Our breaker's four terminals each clamp a wire by lifting a captive frame round a fixed copper tongue. I need that frame, 2,000,000 a year, for indoor use.

Heights are from the tongue's underside, and the screw's axis is the centre.

- **Tongue:** 7.4 mm wide, 1.2 mm thick. Its end turns up to 4.6 high, and the frame must slip on over it.
- **Wire:** 10 to 25 mm², up to 6.6 mm across, entering under the tongue through a 7.8 mm wide mouth. A comb pin of 4 x 1.5 mm must be gripped too.
- **Screw:** M5 x 0.8. Its tip stands on the tongue, and its head's underside stays 12.7 high. The thread runs out just below the head.
- **Load:** 2 N m gives about 2000/(0.2 × 5) = 2 kN of clamping.
- **Case pocket:** 12.4 mm across the tongue, 8.4 mm along it, floor 9.3 below. Its sides guide the frame and stop it turning.

The frame pulls 2 kN round a wire and needs a deep thread in little height. I wrap it from one strip of DC01 steel, 8 mm wide and 2 mm thick, so that its ends overlap at the top. M5 is tapped through both laps, which gives about 3.5 mm of thread, and each side wall hangs from its own lap.

Inside it is 8 mm wide and 8.8 mm high. Open, it leaves 7.3 mm under the tongue for a 6.6 mm wire. It lifts by 7 mm and closes to 0.3 mm, so the comb pin is gripped as well. A 6 mm countersink makes room for the thread's run-out, and the top then stops 0.1 mm under the screw's head.

With the floor's ends held rigidly, its stress would be (2000 × 10/8)/(8 × 2²/6) = 470 MPa, and with free ends twice that, 940 MPa. The walls are no thicker than the floor and bend with it, so the stress lies between the two, far above soft steel's yield. The cage is therefore case hardened after bending and tapping, then zinc plated and baked to drive out hydrogen. The torque still needs a test.

The model, in FreeCAD:

```python
"""Cage, drawn open.

CAGE holds (y, z): y runs across the tongue from the screw's axis, and the tongue's underside is at z = 27.
The solid's origin is CAGE's first point, 3.3 beside the axis and 2.5 above that underside.
"""

import FreeCAD as App
import Part
from FreeCAD import Vector
from math import sqrt

CAGE_T = 2
CAGE_L = 8
CAGE_BEND = 1
CAGE_SINK = 6
CAGE = [(3.3, 29.5), (-5, 29.5), (-5, 18.7), (5, 18.7), (5, 31.6), (-4.8, 31.6)]
SCREW_D = 5


def side(centre, offset, radius):
    """One side of the strip's profile: lines and right-angled bends, offset outwards from the centre line."""
    runs = [(b - a).normalize() for a, b in zip(centre, centre[1:])]
    start = centre[0] + runs[0].cross(Vector(1, 0, 0)) * offset
    edges = []
    for point, u, v in zip(centre[1:-1], runs, runs[1:]):
        corner = point + (u - v) * offset
        bend_start = corner - u * radius
        bend_middle = corner + (v - u) * (radius * (1 - sqrt(0.5)))
        bend_end = corner + v * radius
        edges.append(Part.LineSegment(start, bend_start).toShape())
        edges.append(Part.Arc(bend_start, bend_middle, bend_end).toShape())
        start = bend_end
    end = centre[-1] + runs[-1].cross(Vector(1, 0, 0)) * offset
    edges.append(Part.LineSegment(start, end).toShape())
    return edges


def strip(path, thickness, width, radius):
    """Bent strip along a centre line, which starts at the origin."""
    centre = [Vector(-width / 2, y - path[0][0], z - path[0][1]) for y, z in path]
    outer = side(centre, thickness / 2, radius + thickness)
    inner = side(centre, -thickness / 2, radius)
    first, last = [
        Part.LineSegment(outer[i].Vertexes[i].Point, inner[i].Vertexes[i].Point).toShape()
        for i in (0, -1)
    ]
    section = Part.Wire(outer + [last] + inner[::-1] + [first])
    return Part.Face(section).extrude(Vector(width, 0, 0))


cage = strip(CAGE, CAGE_T, CAGE_L, CAGE_BEND)

# M5 through both laps; the countersink takes the screw's run-out
top = Vector(0, -CAGE[0][0], CAGE[-1][1] - CAGE[0][1] + CAGE_T / 2)
down = Vector(0, 0, -1)
cage = cage.cut(Part.makeCylinder(SCREW_D / 2, 3 * CAGE_T, top, down))
cage = cage.cut(Part.makeCone(CAGE_SINK / 2, 0, CAGE_SINK / 2, top, down))

result = cage
Part.show(result)
```
